Each pair of cabinet doors turns on screws set in a bar above and a bar below the opening. One design should serve both places.

Measure x from the middle of the opening and depth from the inner face of the wall sheet, where the bar lies. The opening is 860 wide.

- Pivot screws: M6, thread 10 long, at x ±398, depth 11.5.
- Earth screws: M4, at x ±328, depth 15.
- Upright strips close the frame at both sides, their outer faces at x ±436. The bar must cover their ends.
- A middle post that the doors close on has its front at depth 20.5. The bar must give it at least 8 mm to join to.

A door leaf weighs about 6 kg, and the lower bar carries it. Everything is steel and gets coated as one unit. 160 a year.

All the holes can lie in one flat face, so plain flat bar will do: 30 x 8 mm S235, sawn to 872 mm and tapped in a jig. It needs no milling.

The length puts the ends at x ±436, level with the side strips. The 30 mm depth gives the middle post 9.5 mm to join to. It also leaves 8.5 mm of metal between the pivot thread and the wall sheet.

Thickness comes from the pivots. An M6 thread through 8 mm has eight turns, which sheet could not give, and the 10 mm screw comes out by 2 mm at most. A 6 kg leaf is only 59 N, so bending does not matter.

The holes are symmetrical about the middle and go right through. The same bar therefore fits above and below when turned over. It is welded in and coated with the hood.

CAD program (CadQuery, mm):

```python
"""Hood door rail. The origin is the middle of the bar: its edge at y = -15 lies on the wall sheet, so the depth is y + 15."""

import cadquery as cq

SHEET = 1.5
LIGHT_TUBE = (30, 30, 3, 4.5)
STILE = LIGHT_TUBE[0]
DOOR_GAP = 2
RAIL_T = 8
BAR_T = 5
PIVOT_IN = 30
PIVOT_DEEP = 13
BOND_IN = 100
HOOD_OPENING = (860, 920)


def span(size):
    return (-size / 2, size / 2)


def pivots(size, inset=PIVOT_IN):
    """Where a pair of doors in an opening of this size turns, or the places at another inset."""
    return span(size[0] - 2 * (DOOR_GAP + inset))


size = HOOD_OPENING
overrun = BAR_T + 1

result = (
    cq.Workplane("XY")
    .box(size[0] + 2 * overrun, STILE, RAIL_T)
    .faces(">Z")
    .workplane(origin=(0, 0, 0))
    .pushPoints([(x, PIVOT_DEEP - SHEET - STILE / 2) for x in pivots(size)])
    .hole(6)
    .faces(">Z")
    .workplane(origin=(0, 0, 0))
    .pushPoints([(x, 0) for x in pivots(size, inset=BOND_IN)])
    .hole(4)
)
```
